We need the abutment for the track tensioner on a small dredging crawler. An M16 x 60 screw runs through it and pushes the idler's fork forward; a thin M16 nut, 24 across flats, locks the screw against its front face.

Datum is the top face of the track frame's steel top plate, at its front edge. The screw's axis runs fore and aft, 23 mm above that face. The fork's back plate stands 42 mm ahead of the edge, and the screw's head bears on it. The track's guide horns pass 63 mm above the datum.

In reverse the track pulls with 4.7 kN in both runs round the idler, so allow 9.4 kN rearward along the screw, with no help from the fork's clamps. It works under water, in grit. 80 a year.

The screw pushes at 23 mm above the frame, so the plate is a short cantilever: 9.4 kN × 23 mm = 216 N m at its foot. A foot 40 wide and 20 thick has a section modulus of 40 × 20² / 6 = 2,667 mm³, which gives 81 MPa. S355 carries that easily, and it welds to the steel frame.

The foot is bevelled in front for its weld. The plate's front face is flush with the frame's front edge, which leaves no ledge for a fillet, and this is the side that the screw's push tries to lift. So the front edge of the foot has a bevel of 6 x 45° over the full 40 mm, to be filled flush, with fillets along the other three sides. From the middle of that seam to the foot's rear edge is 17 mm, so it carries 216 N m / 17 mm = 12.7 kN on 40 × 6 = 240 mm², or 53 MPa.

The 20 mm thickness also gives the M16 thread 1.25 diameters of length, so the plate itself is tapped and needs no loose nut behind it. The plate is 43 mm high, which leaves 20 mm under the track's horns. The front face is wide enough for the lock nut to seat fully. The upper corners are rounded to 12.

It is a flat laser-cut blank, bevelled at the foot, drilled and tapped M16 right through, then welded on and painted with the frame.

The model, in build123d:

```python
"""Jack plate: x across, y up from the ground, z forward. The frame's top face is at y = 175, and its front edge at z = 20."""

import math
from typing import NamedTuple
from build123d import *

DOWN = (0, 0, -1)
COARSE = {3: 0.5, 4: 0.7, 5: 0.8, 6: 1, 8: 1.25, 10: 1.5, 12: 1.75, 16: 2, 20: 2.5}  # ISO 261


class Drilled(NamedTuple):
    """A hole from `at` along `way`, `depth` deep at full size; tapped to M`tap` over `thread`."""
    at: tuple
    way: tuple
    d: float
    depth: float
    tap: float = 0
    pitch: float = 0
    thread: float = 0


def tapped(at, way, d, thread, pitch=None, through=False):
    pitch = pitch or COARSE[d]
    return Drilled(at, way, round(d - pitch + 0.024, 1), thread + (4 if through else 3) * pitch, d, pitch, thread + 2 * pitch * through)


def tapped_plate(points, d, thick, pitch=None):
    return [tapped((*p, thick), DOWN, d, thick, pitch, through=True) for p in points]


def polar(radius, angle, centre=(0, 0)):
    return centre[0] + radius * math.cos(math.radians(angle)), centre[1] + radius * math.sin(math.radians(angle))


def heading(a, b):
    return math.degrees(math.atan2(b[1] - a[1], b[0] - a[0]))


FRAME_T = 10
FRAME_TOP = 165
FRAME_Z = FRAME_TOP + FRAME_T
JACK_Z = 198
JACK_PLATE_T = 20
JACK_PLATE_HALF = 20
FOOT_BEVEL = 6  # along the foot's front edge, filled flush by the weld
JACK_HOLES = tapped_plate([(0, JACK_Z)], 16, JACK_PLATE_T)


def outline(corners):
    """A face through corners (x, y) or (x, y, radius)."""
    edges, ends = [], []
    for before, corner, after in zip(corners[-1:] + corners, corners, corners[1:] + corners[:1]):
        turn = (heading(corner, after) - heading(before, corner) + 180) % 360 - 180
        radius = corner[2] if len(corner) > 2 else 0
        back = radius * math.tan(math.radians(abs(turn) / 2))
        a, b = polar(back, heading(corner, before), corner), polar(back, heading(corner, after), corner)
        if radius:
            edges.append(Edge.make_tangent_arc(a, polar(1, heading(before, corner)), b))
        ends.append((a, b))
    edges += [Edge.make_line(p[1], q[0]) for p, q in zip(ends, ends[1:] + ends[:1]) if math.dist(p[1], q[0]) > 1e-6]
    face = Face(Wire(edges))
    return face if face.normal_at().Z > 0 else -face


def drills(holes):
    """What drill and tap take out, hole by hole."""
    cutters = []
    for h in holes:
        tip = h.depth + 0.6 * (h.d / 2 - 0.1) * (h.d <= 25)  # larger drills end flat
        mouth = [(h.tap / 2, -1), (h.tap / 2, h.thread), (h.d / 2, h.thread)] if h.tap else [(h.d / 2, -1)]
        section = Plane.XZ * outline([(0, -1), *mouth, (h.d / 2, h.depth), (0.1, tip), (0, tip)])
        cutters.append(Plane(h.at, z_dir=h.way) * Solid.revolve(section, 360, Axis.Z))
    return cutters


top = JACK_Z + JACK_PLATE_HALF
with BuildPart() as part:
    extrude(outline([(-JACK_PLATE_HALF, FRAME_Z), (JACK_PLATE_HALF, FRAME_Z), (JACK_PLATE_HALF, top, 12), (-JACK_PLATE_HALF, top, 12)]), JACK_PLATE_T)
    chamfer(part.edges().group_by(Axis.Z)[-1].group_by(Axis.Y)[0], FOOT_BEVEL)
    add(drills(JACK_HOLES), mode=Mode.SUBTRACT)

result = part.part
```
